Two steel plates form a rocking carrier for a pair of track wheels. This part joins the plates and holds one wheel axle.

Measured both ways from the middle:
- Plates from 29 to 35 mm, each with a 28.3 mm hole; to be joined permanently.
- The inner rings of the wheel bearings must rest against the part at 44 mm. They are 28.6 mm across their shoulders, and the part may not rub the outer rings.
- Axle: 19.98 mm diameter, slid in after coating. A 6 x 32 mm spring pin through the middle centres it and stops it turning.
- Between the plates, the suspension arm's stops meet a round surface of 34 mm diameter.
- Load: about 3.5 kN, shared by wheels centred at 54 mm.
- Mud, water and impacts.
- 240 a year.

Three neighbours set the lengths, so one stepped tube can do their spacing. The 34 mm middle is 58 mm long. Its shoulders place the plates for welding, and its surface meets the arm's stops. Beyond them, 28 mm ends pass through the plates to 44 mm and seat the bearings' inner rings. At 28 mm they stay just inside the rings' shoulders.

The 20 mm bore leaves 4 mm of wall at the ends. Each wheel puts 1.75 kN about 19 mm outside its plate, or 33 N m. The tube alone would see 21 MPa there, and the axle inside shares the load.

A 6 mm hole crosses the middle for the spring pin, which ends 1 mm below the surface at both sides.

S355 suits the welds. The tube is turned, then its bore is reamed after welding to remove distortion. The axle has only 0.02 mm of play in it, less than a coat of paint takes up, so the bore is masked for coating. So are the two end faces, where the bearings' rings must seat on bare steel.

The part in CadQuery (millimetres):

```python
"""Bogie tube."""

import cadquery as cq

PLATE_IN = 29
WHEEL_IN = 42
WHEEL_LIP = 2
WHEEL_BEARING = (20, 47, 20.6)
BEARING_IN = WHEEL_IN + WHEEL_LIP
CROSS_PIN = (6, 32)  # diameter and length of the spring pin that centres the axle in the tube and stops it turning
TUBE_D = 28
COLLAR_D = 34
EDGE = 0.5

collar = cq.Workplane("XY").cylinder(2 * PLATE_IN, COLLAR_D / 2).edges("%CIRCLE").chamfer(EDGE)
cross_hole = cq.Workplane("YZ").circle(CROSS_PIN[0] / 2).extrude(COLLAR_D, both=True)

result = (
    cq.Workplane("XY")
    .cylinder(2 * BEARING_IN, TUBE_D / 2)
    .union(collar)
    .faces(">Z")
    .workplane()
    .hole(WHEEL_BEARING[0])
    .faces("<Z or >Z")
    .edges()
    .chamfer(EDGE)
    .cut(cross_hole)
)
```
